- This plate carries the motor of a ball screw slide at the end of its base and holds one end of two guide shafts.
- Datum: the screw's axis at the plate's inner face.
- Motor, outside: NEMA 23, 57 mm square, pilot 38.1 x 1.6 mm, four M5 screws on a 47.14 mm square entering 9 mm. Its shaft is 25 mm long and must enter a coupling by at least 8 mm; the coupling starts 6 mm inside the datum.
- The coupling is rigid. It centres the motor before the motor's screws are tightened.
- Base, inside: 80 mm wide, its top 20 mm below the axis, M5 threads at x = ±10 and ±30, 30 mm below.
- Guide shafts: 12 mm, at x = ±29, ends 4.5 mm past the inner face.
- The table is 40 mm below the axis.
- Load: 1.3 N m and a 1.1 kg motor; no screw thrust.
- 3,000 a year, used indoors.

The shaft's reach sets the thickness. With a 10 mm plate, 15 mm of shaft stands inside and 9 mm of it enters the coupling.

The plate is milled from 6061-T6. The pilot's bore and the shafts' seats are cut in one set-up, since they must agree with each other. The pilot's bore is 38.3 mm, so the motor can shift and settle on the screw's axis. The motor's screws go into M5 threads through the plate.

The guide shafts sit in blind bores 5 mm deep, which leaves 0.5 mm at their ends for length errors and heat.

The motor's face reaches 28.5 mm below the axis and covers part of the base screws' heads. They are therefore sunk in counterbores 5.2 mm deep. Between the outer counterbores and the chamfers of the lower motor threads 1.5 mm of metal remains.

The part in build123d (millimetres):

```python
"""Motor plate. The inner face is z = 0; the motor's side is NEMA 23."""

from build123d import *

WIDTH = 80
AXIS = 40  # height of the screw and the guide shafts
EDGE = 0.3  # broken edges
LEAD_IN = 0.5  # mouths of bores
CLEAR = {2.5: 2.7, 3: 3.4, 5: 5.5}
CELL = 20
CELL_X = [CELL * (k - 1.5) for k in range(4)]
PLATE, PLATE_CORNER = 10, 1.5
MOTOR_PLATE_HEIGHT = 68.5
HEAD_BORE, HEAD_DEPTH = 9.5, 5.2  # counterbore for an M5 cap screw
GUIDE = 12
GUIDE_X = 29
GUIDE_MOTOR_SEAT = 5
BOLT_SQUARE = 47.14
PILOT = 38.1
PILOT_BORE = PILOT + 0.2  # lets the rigid coupling centre the motor on the screw before the motor's screws are tightened
SIDES = (-1, 1)


def turned(profile):
    """A solid of revolution about z from (radius, z) corners."""
    with BuildPart() as part:
        with BuildSketch(Plane.XZ):
            Polygon(*profile, align=None)
        revolve(axis=Axis.Z)
    return part.part


def bore(d, depth, lead_in=LEAD_IN):
    """A flat-bottomed hole from z = 0 downward, with a chamfered mouth."""
    return turned([(0, 0), (0, -depth), (d / 2, -depth), (d / 2, -lead_in), (d / 2 + lead_in, 0)])


def underside(z=0):
    """The plane whose normal points down, with x kept."""
    return Plane((0, 0, z), x_dir=(1, 0, 0), z_dir=(0, 0, -1))


def rims(part, axis=Axis.Z):
    """The outlines of a prism's two end faces."""
    faces = part.faces().sort_by(axis)
    return faces[0].outer_wire().edges() + faces[-1].outer_wire().edges()


def quarters(x, y):
    return [(x, y), (-y, x), (-x, -y), (y, -x)]


GUIDES = [(side * GUIDE_X, 0) for side in SIDES]
BASE_SCREWS = [(x, CELL / 2 - AXIS) for x in CELL_X]
MOTOR_BOLTS = quarters(BOLT_SQUARE / 2, BOLT_SQUARE / 2)


def plate_blank(height):
    with BuildPart() as part:
        with BuildSketch() as outline:
            with Locations((0, height / 2 - AXIS)):
                Rectangle(WIDTH, height)
            fillet(outline.vertices().group_by(Axis.Y)[-1], PLATE_CORNER)
        extrude(amount=PLATE)
        chamfer(rims(part.part), EDGE)
    return part.part


with BuildPart() as part:
    add(plate_blank(MOTOR_PLATE_HEIGHT))
    with Locations(Plane.XY.offset(PLATE)):
        add(bore(PILOT_BORE, PLATE), mode=Mode.SUBTRACT)
        with Locations(*MOTOR_BOLTS):
            add(bore(5, PLATE, EDGE), mode=Mode.SUBTRACT)
        with Locations(*BASE_SCREWS):
            CounterBoreHole(CLEAR[5] / 2, HEAD_BORE / 2, HEAD_DEPTH)
    with Locations(underside()), Locations(*GUIDES):
        add(bore(GUIDE, GUIDE_MOTOR_SEAT), mode=Mode.SUBTRACT)

result = part.part
```
